- Covers a circuit board that hangs under a steel console.
- Datum: the board's lower face, at its centre.
- The board is 110 × 70 × 1.6 mm. Its parts and a harness plug, 27 mm off centre across the board, are on the lower face. An 80 × 36 mm display stands on the upper face and reaches into a window in the console, which a pane on a gasket closes from above.
- Four M3 stand-offs on a 100 × 60 mm pattern hold it. The console's underside is 18.6 mm above the datum.
- Two 6 mm cables enter from below through a bought grommet for a 20 mm hole in a 3 mm wall, with a 15 mm bore.
- Free room: 80 mm to each side along the board, 100 mm across it, and about 110 mm down.
- Splashes, oil mist and vibration.
- 150 a year.

At 150 a year a mould wouldn't pay, and the case needs deep posts inside. Sintered PA12 gives both without tooling, and it stands up to oil.

The case is a box, 118 × 78 mm outside with 3 mm walls, open at the top. Inside there is 1 mm round the board. The wall rises 17.6 mm above the board's lower face and stops 1 mm below the console, so the case presses on the board, and only its foam seal touches the steel. Below the board it is 31 mm deep inside, for parts, plug and cable bends.

Four 9 mm posts reach up to the board at the stand-offs. Each is bored 6.2 mm from below, down to a 3 mm floor with a 3.4 mm hole. An M3 × 12 screw then clamps case and board together and still has 7 mm of thread. The grommet's 20 mm hole is in the bottom, off centre by 22 mm.

Splashes and oil mist have two ways in. A bare slot under the console, even of 0.5 mm, would be open all round, so a 1.5 mm strip of closed-cell nitrile foam on the wall's edge is squeezed to 1 mm there (EPDM swells in oil). The two cables fill only 57 of the 177 mm² in the grommet's bore, so the rest is filled with neutral-cure silicone, once the plug is through and the case is screwed on. For service the grommet is pushed up into the case, which then slides down the cables.

The part in FreeCAD (millimetres):

```python
"""Monitor case. The origin is the centre of the board's lower face, and z points down."""

import FreeCAD as App
import Part
from FreeCAD import Vector

SIDES = (-1, 1)  # left, right
CLEAR = {3: 3.4, 6: 6.6, 8: 9, 10: 11, 12: 13.5, 16: 17.5, 20: 22}  # clearance holes
CONSOLE_T = 3
BOARD = (110, 70)
BOARD_T = 1.6
BOARD_HOLES = (100, 60)
STANDOFF_L = 20
BOARD_SPOTS = [(a * BOARD_HOLES[0] / 2, b * BOARD_HOLES[1] / 2) for a in SIDES for b in SIDES]
CASE_WALL = 3
CASE_DEPTH = 34
GROMMET_AT = 22
GROMMET_HOLE = 20
FOAM_GAP = 1  # under the console; a 1.5 mm strip of nitrile foam on the wall's edge is squeezed into it


def rounded_box(length, width, height, radius, z):
    """A box centred on the z axis, standing on z, with its upright edges rounded."""
    box = Part.makeBox(length, width, height, Vector(-length / 2, -width / 2, z))
    return box.makeFillet(radius, [e for e in box.Edges if e.BoundBox.ZLength > height / 2])


rim = STANDOFF_L - CONSOLE_T + BOARD_T - FOAM_GAP
# hangs under the board, whose parts face down
case = rounded_box(BOARD[0] + 2 + 2 * CASE_WALL, BOARD[1] + 2 + 2 * CASE_WALL, rim + CASE_DEPTH, 4, -rim)
case = case.cut(rounded_box(BOARD[0] + 2, BOARD[1] + 2, rim + CASE_DEPTH - CASE_WALL, 1.5, -rim))
posts = [Part.makeCylinder(4.5, CASE_DEPTH, Vector(x, y, 0)) for x, y in BOARD_SPOTS]
case = case.multiFuse(posts).removeSplitter()
for x, y in BOARD_SPOTS:
    case = case.cut(Part.makeCylinder(CLEAR[3] / 2, CASE_DEPTH, Vector(x, y, 0)))
    case = case.cut(Part.makeCylinder(3.1, CASE_DEPTH - 3, Vector(x, y, 3)))
# for the harness, whose plug goes through the grommet; silicone then fills the bore
case = case.cut(Part.makeCylinder(GROMMET_HOLE / 2, CASE_WALL, Vector(0, GROMMET_AT, CASE_DEPTH - CASE_WALL)))

result = case.removeSplitter()
Part.show(result)
```
